Please design the frame that carries two wheels and their drive on one side of a toy rover, and swivels 95 degrees to fold them, outer faces down. One design serves both sides, turned half round: 120,000 a year.

Datum: middle of the swivel axis, x along it, y up, z outboard.

- Bearings: 5.15 mm bore, 1.4 wide, at x ±22.
- Wheel axes: x ±34, on separate carriers.
- Fold drive: a hub of 5.15 mm bore on whichever end is in front, x ±22.8 to ±27.3, keyed by a 1.5 x 6 mm cross pin at ±25.9; 60 mN m.
- Motor: 6 x 12 mm along x, from x 4.2, at y 7, z 3.3. Its worm turns a gear about z at the origin.
- Idlers: at x ±9, from z 8. All three gears run on 1.5 x 12 mm pins.
- Cover: seated on the case at z 6.5 and located on the idlers' posts, it holds the motor down. Two 1.2 x 6 mm screws at x ±6.75, y 11.3.
- Chassis stops: driving, an upright face at z -0.8 above y 7.9, from bearing to bearing; folded, two level faces 1.2 mm above the axis, one 18.2 to 21.3 mm ahead of the middle and 5.9 mm inboard of the axis, the other at the middle, 3 mm across and 6.5 mm inboard.

A knock puts 30 N upward on a tyre at x 34, z 15.

Knocks decide the material: nylon springs where a stiffer plastic would crack. Gear case, spindles and stops are one moulding, so the gear centres need no assembly.

The spindles are 5 mm across. At 30 N and 11.3 mm from the bearing's face, bending is 339 / 12.3 = 28 MPa, and twist comes on top. The cross-pin hole is the weak place, to be tested. Both spindles have that hole, since either can be the front one. Collars of 6.2 mm run 0.1 mm from the bearings. The tips have flats 3.8 mm apart to key the carriers, and a pilot hole for a screw.

The case opens outboard, so motor and worm gear drop in. The pins press into blind holes in posts, whose floors set the gears' end play.

Arms at x ±19.3 reach up to y 9.5 for the driving stop. Their lower ends have a 5 degree bevel, which lies flat on the folded stop.

The knock sets the depth of the arms. Its twist, 30 x 15 = 450 N mm, ends on the driving stop; the case bears there too, but through a spindle that gives, so the nearest arm must be able to take it alone. That is 57 N at y 7.9, and 308 N mm at the arm's root. An arm 2.7 mm deep there, level with the spindle's flats, would see 308 / 1.94 = 158 MPa, where dry nylon yields at about 80. The arms are therefore 5.4 mm deep at the spindle, out to z 4.6, which brings this down to 308 / 7.78 = 40 MPa.

The model, in build123d:

```python
"""Side frame."""

import functools
import math
from build123d import *

WALL = 0.8  # nylon
DRAFT = 0.6  # degrees
BOSS_D = 3.0
PILOT_D = 0.95
PILOT_DEPTH = 4.0
LONG_PILOT = 4.9
LEAD_IN = 0.3
GRIP = 0.02  # a saddle's squeeze on the motor can
MODULE = 0.5
IDLER_TEETH, WORM_WHEEL_TEETH, PINION_TEETH = 24, 20, 12
IDLER_W = 2.0
WORM_R = 2.0
MOTOR_WORM_L = 5.0
WORM_NOSE_L = 0.5
PRESSED_D = 1.48
AXLE_L = 12
TYRE_D = 43
AXLE_Z = TYRE_D / 2
SWIVEL_RANGE = 95  # past flat by more than the wheels' play, so that the outer edges of the tyres reach the floor and drive the folded rover
SPINDLE_D, SPINDLE_FROM, SPINDLE_TO = 5.0, 6, 27.5  # tough nylon: it bears 30 N on a tyre, and springs in a fall
SPINDLE_FLATS, TIP_TO = 3.8, 33.8
COLLAR_D = 6.2
STOP_ARM_X, STOP_ARM_W, STOP_ARM_UP, STOP_ARM_TIP = 19.3, 1.6, 9.5, 1.3  # beside each bearing; the front one stops the swivel where its drive comes in
STOP_ARM_ROOT = 5.4  # depth at the spindle: one arm alone takes the twist of a knock on a tyre
CASE_FLOOR = -0.8
CASE_TOP = 6.5
CASE_R = MODULE * (WORM_WHEEL_TEETH + 2) / 2 + 0.35
WHEEL_MOTOR_D = 6
WHEEL_MOTOR_L = 12
WORM_Y = WORM_R + MODULE * WORM_WHEEL_TEETH / 2
WORM_Z, WHEEL_MOTOR_X = 3.3, 4.2
CASE_END = WHEEL_MOTOR_X + WHEEL_MOTOR_L + WALL
SADDLES_X = (5.6, 10.9)
IDLER_X = MODULE * (PINION_TEETH + IDLER_TEETH) / 2
WORM_WHEEL_Z = 2.1
IDLER_Z = 8.0
GEARS_TOP = IDLER_Z + IDLER_W
END_PLAY, HEAD_PLAY, POST_D = 0.1, 0.2, 3.5  # each axle pin is pressed to the floor of its hole, which leaves this play under its head
GEAR_PIN_FLOOR = GEARS_TOP + HEAD_PLAY - AXLE_L
LUG_X = 6.75
LUG_Y = 11.3
DRIVE_PIN_L, DRIVE_PIN_Y, DRIVE_PIN_OUT = 6, -25.9, 4.2  # pressed to the floor of its hole, it reaches this far inboard
FOLD_STOP_Z = 22.7  # height of the folded stops above the floor; the swivel axis is at AXLE_Z
ARM_TOP = 31.3
BULKHEAD_Y = 22
BULKHEAD_T = 1.4
SIDES = (1, -1)


def across(y):
    """The plane at y in which x and z are drawn."""
    return Plane.XZ.offset(-y)


def along(x):
    """The plane at x in which y and z are drawn."""
    return Plane.YZ.offset(x)


def block(x, y, z):
    """A box between the two given values on each axis."""
    return Solid.make_box(*(abs(b - a) for a, b in (x, y, z)), Plane((min(x), min(y), min(z))))


def slab(plane, outline, thick):
    """A plate of that outline, centred on the plane."""
    with BuildPart() as plate:
        with BuildSketch(plane):
            Polygon(*outline, align=None)
        extrude(amount=thick / 2, both=True)
    return plate.part


def web(plane, outline, thick=WALL, root=ARM_TOP, way=-1):
    """An upright wall, drafted so that it thins from the height of its root downward (way -1) or upward (way 1)."""
    with BuildPart() as wall:
        add(slab(plane, outline, thick))
        draft(wall.faces().filter_by(plane), Plane.XY.offset(root), way * DRAFT)
    return wall.part


def boss(x, y, root, end, d=BOSS_D):
    """A round, drafted post from the height of its root to that of its end."""
    length = abs(end - root)
    return Solid.make_cone(d / 2, d / 2 - length * math.tan(math.radians(DRAFT)), length, Plane((x, y, root), z_dir=(0, 0, end - root)))


def bore(mouth, way, d, depth, taper=0):
    """A cored hole with a lead-in."""
    slack = depth / 2 * math.tan(math.radians(taper))
    with BuildPart() as hole:
        with BuildSketch(Plane.XZ):
            Polygon((0, 0), (d / 2 + slack + LEAD_IN / 2, 0), (d / 2 + slack, LEAD_IN), (d / 2 - slack, depth), (0, depth), align=None)
        revolve(axis=Axis.Z)
    return hole.part.moved(Plane(mouth, z_dir=way).location)


def pilot(mouth, way, depth=PILOT_DEPTH):
    """The hole in which a screw forms its thread."""
    return bore(mouth, way, PILOT_D, depth, DRAFT)


def wheel_motor_room():
    with BuildPart() as room:
        with BuildSketch(along(WHEEL_MOTOR_X)):
            with Locations((WORM_Y, WORM_Z)):
                Circle((WHEEL_MOTOR_D - GRIP) / 2)
        extrude(amount=WHEEL_MOTOR_L)
    return room.part


def case_outline(wall, end):
    """The gear case round the worm wheel and the motor, grown by wall."""
    half, thrust = WHEEL_MOTOR_D / 2 + 0.2 + wall, MOTOR_WORM_L / 2 + WORM_NOSE_L + END_PLAY + wall
    with BuildSketch() as outline:
        Circle(CASE_R + wall)
        with Locations((-thrust, WORM_Y)):
            Rectangle(end + thrust, 2 * half, align=(Align.MIN, Align.CENTER))
    return outline.sketch


def gear_posts():
    """x and height of each post."""
    return (0, WORM_WHEEL_Z - END_PLAY), (IDLER_X, IDLER_Z - END_PLAY), (-IDLER_X, IDLER_Z - END_PLAY)


def gear_pin_holes():
    return [bore((x, 0, top), (0, 0, -1), PRESSED_D, top - GEAR_PIN_FLOOR) for x, top in gear_posts()]


def drive_pin_holes():
    return [bore((s * DRIVE_PIN_Y, 0, -SPINDLE_D / 2), (0, 0, 1), PRESSED_D, SPINDLE_D / 2 + DRIVE_PIN_L - DRIVE_PIN_OUT) for s in SIDES]


@functools.cache
def make_side_frame():
    """Gear case of one side, with a spindle at each end."""
    floor, motor_end = CASE_FLOOR + WALL, WHEEL_MOTOR_X + WHEEL_MOTOR_L
    with BuildPart() as frame:
        with BuildSketch():
            add(case_outline(WALL, CASE_END))
        extrude(amount=CASE_TOP, taper=DRAFT)
        with BuildSketch():
            add(case_outline(WALL, CASE_END))
            with GridLocations(2 * LUG_X, 0, 2, 1):
                with Locations((0, LUG_Y)):
                    Circle(BOSS_D / 2)
            Polygon((-LUG_X - 1, LUG_Y), (-MOTOR_WORM_L / 2, 3), (-MOTOR_WORM_L / 2, LUG_Y), align=None)
        extrude(amount=CASE_FLOOR)
        add([boss(s * LUG_X, LUG_Y, 0, CASE_TOP, BOSS_D - 0.02) for s in SIDES])
        add(web(across(LUG_Y - 0.9), [(-LUG_X, 0), (-3.4, 0), (-3.4, CASE_TOP), (-LUG_X, CASE_TOP)], root=0, way=1))
        with BuildSketch(Plane.XY.offset(CASE_TOP)):
            add(case_outline(0, motor_end + END_PLAY))
        extrude(amount=floor - CASE_TOP, taper=DRAFT, mode=Mode.SUBTRACT)
        add(slab(along(CASE_END), [(WORM_Y - 1.8, -1), (WORM_Y + 1.8, -1), (WORM_Y + 2, CASE_TOP), (WORM_Y - 2, CASE_TOP)], 2 * WALL), mode=Mode.SUBTRACT)  # way out for the leads
        with BuildPart():  # saddles, and a stop for the motor's face
            add([block((x - WALL / 2, x + WALL / 2), (WORM_Y - 3.4, WORM_Y + 3.4), (0, WORM_Z - 0.5)) for x in SADDLES_X])
            add(wheel_motor_room(), mode=Mode.SUBTRACT)
        add(block((WHEEL_MOTOR_X - 1, WHEEL_MOTOR_X - 0.05), (WORM_Y - 1.5, WORM_Y + 3.4), (0, 1.6)))

        # Spindles: round in the bearing and the clutch hub, with flats elsewhere
        collar = BULKHEAD_Y - BULKHEAD_T / 2 - END_PLAY
        radius, flat = SPINDLE_D / 2, SPINDLE_FLATS / 2
        with BuildPart() as spindles:
            with BuildSketch():
                Polygon((SPINDLE_FROM, 0), (TIP_TO, 0), (TIP_TO, radius - LEAD_IN), (TIP_TO - LEAD_IN, radius), (collar, radius),
                        (collar, COLLAR_D / 2), (collar - WALL, COLLAR_D / 2), (collar - 2 * WALL, radius), (SPINDLE_FROM, radius), align=None)
            revolve(axis=Axis.X)
            for s in SIDES:
                add(slab(Plane.XZ, [(SPINDLE_TO, s * flat), (TIP_TO, s * flat), (TIP_TO, s * radius), (SPINDLE_TO - radius + flat, s * radius)], SPINDLE_D), mode=Mode.SUBTRACT)
                add(slab(Plane.XZ, [(0, s * flat), (collar - 3 * WALL, s * flat), (collar - 2 * WALL, s * radius), (0, s * radius)], SPINDLE_D), mode=Mode.SUBTRACT)
            add(pilot((TIP_TO, 0, 0), (-1, 0, 0), LONG_PILOT), mode=Mode.SUBTRACT)
            mirror(spindles.part, about=Plane.YZ)
        add(block((-IDLER_X, IDLER_X), (-1.2, 1.2), (-flat, floor)))  # beam between them

        # Stop arms: the upper end meets the driving stop, and the lower one the folded stop
        down, tip, root = -CASE_R - WALL, CASE_FLOOR + STOP_ARM_TIP, CASE_FLOOR + STOP_ARM_ROOT
        outline = [(down, CASE_FLOOR), (STOP_ARM_UP - LEAD_IN, CASE_FLOOR), (STOP_ARM_UP, CASE_FLOOR + LEAD_IN), (STOP_ARM_UP, tip), (radius, root), (-radius, root), (down, tip)]
        add([slab(along(s * STOP_ARM_X), outline, STOP_ARM_W) for s in SIDES])
        heel = Plane((0, 0, (AXLE_Z - FOLD_STOP_Z) / math.sin(math.radians(SWIVEL_RANGE)))).rotated((90 - SWIVEL_RANGE, 0, 0))
        with BuildSketch(heel):  # a bevel on arms and case, which lies flat on the folded stops
            with Locations((0, -radius)):
                Rectangle(2 * TIP_TO, CASE_R, align=(Align.CENTER, Align.MAX))
        extrude(amount=-WALL, mode=Mode.SUBTRACT)

        # Posts for the gear pins
        for x, top in gear_posts():
            add(boss(x, 0, 0, top, POST_D))
            add(boss(x, 0, 0, GEAR_PIN_FLOOR - 0.7, BOSS_D))
        add(gear_pin_holes() + drive_pin_holes(), mode=Mode.SUBTRACT)
        add([pilot((s * LUG_X, LUG_Y, CASE_TOP), (0, 0, -1), LONG_PILOT) for s in SIDES], mode=Mode.SUBTRACT)
    return frame.part


result = make_side_frame()
```
